- Carries one of two rows of magnets on a servo motor's shaft and closes their magnetic circuit.
- Shaft seat: 16.04 h6, steel. The row may take 8.5 of its length.
- Magnets: eight arcs, each 39° wide and 8.4 long, with an inside diameter of 28.54, glued on at 45° steps. They are 1.2 thick at their edges. Their spacing must be right without a jig.
- The second row is the same, turned by 7.5°.
- Torque: 0.98 N m a row at peak, reversing; speed up to 5,000 rpm; about 100 °C.
- Two in each motor: 40,000 a year.
- Cost matters: the motor is sold on price.

At 40,000 a year a pressed and sintered steel core is cheap, and the die gives the outline with no milling. Only the bore is sized afterwards.

The outside is 28.5, which leaves 0.02 for glue under the magnets. Eight ribs, 1.4 wide and 0.6 high, stand between them. The gap between two magnets is 6° or 1.49 mm, so each has about 0.05 of play and places itself. The ribs stay below the 1.2 mm magnet edges.

From bore to rim the iron is 6.25 thick. Half a pole's flux enters over π × 28.5 / 16 = 5.6 mm, so the ring does not crowd it.

The 16 H7 bore is 0.011 to 0.040 tight on the shaft. That should hold about 8 N m at the least, an estimate to be tested, so no key is needed. A 0.3 chamfer at both ends leads the shaft in and lets the core go on either way round.

The part in FreeCAD (millimetres):

```python
"""Rotor core."""

import FreeCAD as App
import Part
from FreeCAD import Vector

LEAD = 0.3  # lead-in chamfer
CORE_BORE = 16
SHEET, SHEETS = 0.5, 34
STACK = SHEET * SHEETS
POLES = 8
CORE_D = 28.5
CORE_L = STACK / 2
CORE_RIB_W, CORE_RIB_H = 1.4, 0.6

Z = Vector(0, 0, 1)

rib = Part.makeBox(2 * CORE_RIB_H, CORE_RIB_W, CORE_L,
                   Vector(CORE_D / 2 - CORE_RIB_H, -CORE_RIB_W / 2, 0))
outer_edges = [e for e in rib.Edges
               if abs(e.CenterOfMass.x - (CORE_D / 2 + CORE_RIB_H)) < 1e-4
               and abs(e.CenterOfMass.z - CORE_L / 2) < 1e-4]
rib = rib.makeFillet(0.3, outer_edges)

# ribs that space the magnets
ribs = [rib.rotated(Vector(0, 0, 0), Z, i * 360 / POLES) for i in range(POLES)]
core = Part.makeCylinder(CORE_D / 2, CORE_L).multiFuse(ribs).removeSplitter()
core = core.rotated(Vector(0, 0, 0), Z, 180 / POLES)

core = core.cut(Part.makeCylinder(CORE_BORE / 2, CORE_L + 2, Vector(0, 0, -1)))
bore_edges = [e for e in core.Edges
              if isinstance(e.Curve, Part.Circle) and abs(e.Curve.Radius - CORE_BORE / 2) < 1e-4]
core = core.makeChamfer(LEAD, bore_edges)

result = core
Part.show(result)
```
